Air has to pass from a robot's hand down into a post, and the hand turns ±70° above that post. This small part makes the connection. Heights are in mm from the underside of the hand's bar at the wrist axis, up positive.

- Bar: 5 thick here, with a 5.0 reamed hole through it. An air passage, 3 diameter, enters the hole from one side at +2.2.
- Nothing may stand above the bar's top face, at +5. A fork lies on that face too, but starts 23 from the wrist axis.
- Post: top face at -0.9, with a 5.2 bore on the same axis, more than 20 deep and bevelled to 6.2 at its mouth.
- Suction: 0.7 bar below the room. The turning joint must be tight, and any wear must stay inside the post.
- This part stays with the bar when the hand is lifted off.
- Clean air; 150 a year.

The stem is bonded into the bar and hangs 8 mm below it, 7.1 mm of that inside the post. An O-ring near its lower end turns in the post's bore, where suction draws any wear inward.

It is turned from 303 stainless, 13 mm long and 4.96 mm across, so it clears the post by 0.12 mm all round. The groove is 3.6 mm in diameter and 1.4 mm wide. A 1 mm O-ring then has 0.8 mm of radial room, which is a 20% squeeze.

A collar of 6.5 mm, only 0.5 mm thick, rests against the bar and sets the height for bonding. It stays 0.4 mm above the post. Suction pulls the stem down with about 0.07 × 21 = 1.5 N, which is little for a bond 5 mm long.

A 1.6 mm hole comes up the axis and meets a side port at the bar's passage. It leaves 1 mm of wall at the groove.

CAD program (build123d, mm):

```python
"""Vacuum stem. Bonded into the crossbar with its port to the passage; its O-ring turns in the wrist post.

Here z = 0 is the stem's lower end, and the bar's underside, from which the brief measures, is at z = 8.
"""

from math import dist, radians, sqrt, tan
from typing import NamedTuple
from build123d import *

LINK = 120  # between joints, both links
FIT = 0.04  # comes off a spigot or spacer that slides into its bore
EDGE = 0.3  # lead-in on turned edges and seats
BASE_T = 8
COLUMN_H = 124
TOP_T = 8
Z_SEAM = BASE_T + COLUMN_H
Z_TOP = Z_SEAM + TOP_T
LOWER_H = 31
UPPER_H = 29
Z_LOWER = Z_TOP + 2
Z_UPPER = Z_LOWER + LOWER_H + 3
Z_HAND = Z_UPPER + UPPER_H + 1
SPANNER_SLOT = (2, 1)
GROOVE_DEPTH, GROOVE_MOUTH, GROOVE_ROOT = 1.1, 2.55, 1.55  # the AT3 groove, 50 degrees between its flanks
KEY, KEY_FLOOR, KEYWAY = 3, 3.2, 6.4  # DIN 6885; from the axis to the floors in shaft and hub
STEM_D = 5
STEM_PASSAGE = 1.6
STEM_L = 13
STEM_COLLAR = (6.5, 0.5)
STEM_SEAL_Z, STEM_GROOVE = 2.7, (3.6, 1.4)
WRIST_PILOT = 1
BAR_T = 6
Z_FORK = Z_HAND + BAR_T
PASSAGE_Z = 3.2
UP = (0, 0, 1)


class Drilling(NamedTuple):
    """A hole: its mouth, its way in, and what the tools leave."""

    at: tuple
    along: tuple
    d: float
    depth: float
    through: bool = False
    tap: float = 0
    tap_depth: float = 0
    reamed: bool = False
    sink: float = 0
    recess: tuple = ()
    flat: bool = False

    @property
    def drill_d(self):
        return round(self.d - 0.2, 1) if self.reamed else self.d


def drill(holes):
    """Cuts the holes out of the part that is being built."""
    for hole in holes:
        bore = hole.drill_d
        bottom = hole.depth + (0.6 if hole.reamed and not hole.through else 0)
        rim = [(0, -1)]
        if hole.recess:
            rim += [(hole.recess[0] / 2, -1), (hole.recess[0] / 2, hole.recess[1]), (hole.d / 2, hole.recess[1])]
        elif hole.sink:
            rim += [(hole.sink / 2, -1), (hole.sink / 2, 0), (hole.d / 2, (hole.sink - hole.d) / 2)]
        else:
            rim += [((hole.tap or hole.d) / 2, -1)]
        if hole.through:
            rim += [((hole.tap or hole.d) / 2, bottom + 0.01), (0, bottom + 0.01)]
        else:
            if hole.tap or hole.reamed:
                finished = hole.tap_depth or hole.depth
                rim += [((hole.tap or hole.d) / 2, finished), (bore / 2, finished)]
            rim += [(bore / 2, bottom), (0, bottom + (0 if hole.flat else bore / 2 * tan(radians(20))))]
        rim[:2] = [(0, 0), (rim[1][0], 0)]
        rim = [p for p, q in zip(rim, [None, *rim]) if p != q]
        section = Face(Wire.make_polygon([(r, 0, z) for r, z in rim]))
        add(Plane(hole.at, z_dir=hole.along) * Solid.revolve(section, 360, Axis.Z), mode=Mode.SUBTRACT)


class Relief(float):
    """The diameter of a square groove, at a thread's end or for a seal."""


def contour(steps, bore=False, edge=EDGE):
    """Radius and height along (diameter, length) steps, with a lead-in on each edge that stands out."""
    points, z, out = [], 0, -1 if bore else 1

    def lead_in(d, length, other):
        rise = out * (d - other) / 2
        if rise <= 1.5 * edge or isinstance(other, Relief):
            return 0
        return min(rise if rise < 2 * edge else edge, 0.4 * length)

    for k, (d, length) in enumerate(steps):
        first, last = (lead_in(d, length, steps[i][0] if 0 <= i < len(steps) else d - 9 * out) for i in (k - 1, k + 1))
        points += [(d / 2 - out * first, z), (d / 2, z + first), (d / 2, z + length - last), (d / 2 - out * last, z + length)]
        z += length
    return [p for p, q in zip(points, [None, *points]) if q is None or dist(p, q) > 1e-6]


class Turned(NamedTuple):
    """A round piece: steps of its outside and of its bore, from the bottom up."""

    outside: list
    inside: list = []
    edge: float = EDGE

    @property
    def height(self):
        return sum(length for _, length in self.outside)

    def section(self):
        bore = contour(self.inside, True, self.edge) if self.inside else [(0, 0), (0, self.height)]
        return Face(Wire.make_polygon([(r, 0, z) for r, z in contour(self.outside, False, self.edge) + bore[::-1]]))


def stepped(z, *levels):
    """(diameter, length) steps from (diameter, height of its upper end), starting at z."""
    return [(d, top - below) for (d, top), below in zip(levels, [z, *(top for _, top in levels)])]


def groove(tip_d):
    """Corners of the belt's groove that lies on +x."""
    tip, root = sqrt(tip_d**2 - GROOVE_MOUTH**2) / 2, tip_d / 2 - GROOVE_DEPTH
    return [(tip, -GROOVE_MOUTH / 2), (root, -GROOVE_ROOT / 2), (root, GROOVE_ROOT / 2), (tip, GROOVE_MOUTH / 2)]


def grooves(tip_d, teeth):
    """A tooth stands on +x, over the keyway."""
    flanks = groove(tip_d)
    with BuildSketch() as sketch:
        with PolarLocations(0, teeth, 180 / teeth):
            Polygon(*flanks[::-1], (tip_d / 2 + 0.5, flanks[0][1]), (tip_d / 2 + 0.5, flanks[-1][1]), align=None)
    return sketch.sketch


def keyway():
    with BuildSketch() as sketch:
        Rectangle(KEYWAY, KEY, align=(Align.MIN, Align.CENTER))
    return sketch.sketch


def make_key(length):
    """Lies in the +x side of a shaft, with its middle at z = 0."""
    with BuildPart() as key:
        with BuildSketch(Plane.YZ.offset(KEY_FLOOR)):
            SlotOverall(length, KEY, rotation=90)
        extrude(amount=KEY)
    return key.part


def cut(outline, z0, z1):
    """Takes an outline out of the part that is being built, between two heights."""
    extrude(Pos(0, 0, z0) * outline, amount=z1 - z0, dir=UP, mode=Mode.SUBTRACT)


Z_WRIST_TOP = Z_HAND + WRIST_PILOT
Z_STEM = Z_FORK - STEM_L
VACUUM_STEM = Turned(
    stepped(
        0,
        (STEM_D - FIT, STEM_SEAL_Z - STEM_GROOVE[1] / 2),
        (Relief(STEM_GROOVE[0]), STEM_SEAL_Z + STEM_GROOVE[1] / 2),
        (STEM_D - FIT, Z_WRIST_TOP - Z_STEM - STEM_COLLAR[1]),
        (STEM_COLLAR[0], Z_WRIST_TOP - Z_STEM),
        (STEM_D - FIT, STEM_L),
    ),
    edge=0.2,
)
STEM_PORT_Z = Z_HAND + PASSAGE_Z - Z_STEM
STEM_HOLES = [Drilling((0, 0, 0), UP, STEM_PASSAGE, STEM_PORT_Z + 0.5), Drilling((-STEM_D / 2, 0, STEM_PORT_Z), (1, 0, 0), STEM_PASSAGE, STEM_D / 2)]
shape = VACUUM_STEM
holes = STEM_HOLES
teeth = None
keyed = False
keyseats = ()
slotted = False

with BuildPart() as piece:
    revolve(shape.section(), Axis.Z)
    if teeth:
        cut(grooves(*teeth), 0, shape.height)
    if keyed:
        cut(keyway(), 0, shape.height)
    for z, length in keyseats:
        add(Pos(0, 0, z) * make_key(length), mode=Mode.SUBTRACT)
    if slotted:
        with Locations((0, 0, shape.height)):
            Box(LINK, SPANNER_SLOT[0], 2 * SPANNER_SLOT[1], mode=Mode.SUBTRACT)
    drill(holes)

result = piece.part
```
